A glass piston core needs a jacket that seals it in a reagent pump's cylinder and keeps a rubber spring ring out of the liquid.

Z 0 is the cylinder's floor, where the piston lands. The glass cylinder is honed to 16 mm, 92 long with a 2.5 mm flare at its mouth, and the stroke is 49.7. The core's end stands at Z 4. The core is 14.2 across up to Z 9 and 14.9 above Z 10.5, with a round waist (4 wide, 14.3 at its floor) centred at Z 56. At Z 6.6 it carries an O-ring, 15.3 across before it is squeezed.

Pressing makes up to 2 bar. Lifting can make a suction of 1 bar, which pulls at the jacket with 20 N. Sliding friction should stay near 7 N, since the hand has 25 N for everything.

Liquids are water, ethanol, bleach and dilute acids, and salts may dry on the glass. 8,000 a year.

PTFE slides easily on glass and stands all these liquids. It can't be injection moulded, so the jacket is turned from rod: first the outside on the solid bar, then the bore, which leaves the thin wall until last.

The lower end is closed, 4 mm thick, so no liquid reaches the O-ring. The lip at Z 6.6 is 16.08 mm across, 0.08 over the cylinder. The wall beside it is only 0.5 mm and stands free of the core, so it can yield. The O-ring is squeezed from 15.3 to 14.8 mm inside it and springs the lip outward as the PTFE creeps.

Above the lip the bore is 14.7 mm, 0.2 under the core. Shrunk on, the shank grows to about 15.9 mm and runs with 0.05 mm a side. A bead near the top lies in the core's waist and holds against the suction.

With 60 mm of length, about 40 mm still stands in the bore at the top of the stroke.

The part in CadQuery (millimetres):

```python
"""Piston jacket."""

import cadquery as cq

TIGHT, SNUG = 0.1, 0.2  # interference of pressed seats: the larger where a face is moulded or extruded, or creeps
RUB = 0.08  # interference of the piston's lip
FLOOR_Z = 210
CORE_TOP = 322
BORE = 16
CORE_D = 14.8
JACKET_D, JACKET_LENGTH, JACKET_END = BORE - 0.2, 60, 4
SHANK_Z, SHANK_D = 8.5, JACKET_D + TIGHT - SNUG  # the core widens the jacket's shank by 0.2, and stands clear of its lip
LIP_D = BORE + RUB
LIP_Z = 6.6
CORE_LENGTH, SOCKET_D = CORE_TOP - FLOOR_Z - JACKET_END, CORE_D + TIGHT - SNUG
KEY_DEPTH = 0.4
CORE_KEYS = (JACKET_LENGTH - JACKET_END - 4, CORE_LENGTH - 4)


def key_bead(r, z, interference=0):
    """A bead in a bore of radius r, from above; it lies in a waist of the core."""
    crest = (CORE_D - KEY_DEPTH - interference) / 2
    return [(r, z + 1.8), (crest, z + 0.7), (crest, z - 0.7), (r, z - 1.8)]


JACKET_OUTSIDE = [(JACKET_D / 2 - 0.4, 0), (JACKET_D / 2, 0.4),
                  (JACKET_D / 2, LIP_Z - 0.7), (LIP_D / 2, LIP_Z - 0.2), (LIP_D / 2, LIP_Z + 0.2), (JACKET_D / 2, LIP_Z + 0.7),
                  (SHANK_D / 2, SHANK_Z), (SHANK_D / 2, JACKET_LENGTH)]
JACKET_INSIDE = [(SOCKET_D / 2, JACKET_LENGTH), *key_bead(SOCKET_D / 2, JACKET_END + CORE_KEYS[0], SNUG),
                 (SOCKET_D / 2, SHANK_Z), (CORE_D / 2, LIP_Z + 0.7), (CORE_D / 2, JACKET_END)]

# its wiping lip stands on a free, thin wall; its shank and bead are shrunk on the core
jacket = (
    cq.Workplane("XZ")
    .polyline([(0, 0), *JACKET_OUTSIDE, *JACKET_INSIDE, (0, JACKET_END)])
    .close()
    .revolve(360, (0, 0, 0), (0, 1, 0))
)

result = jacket
```
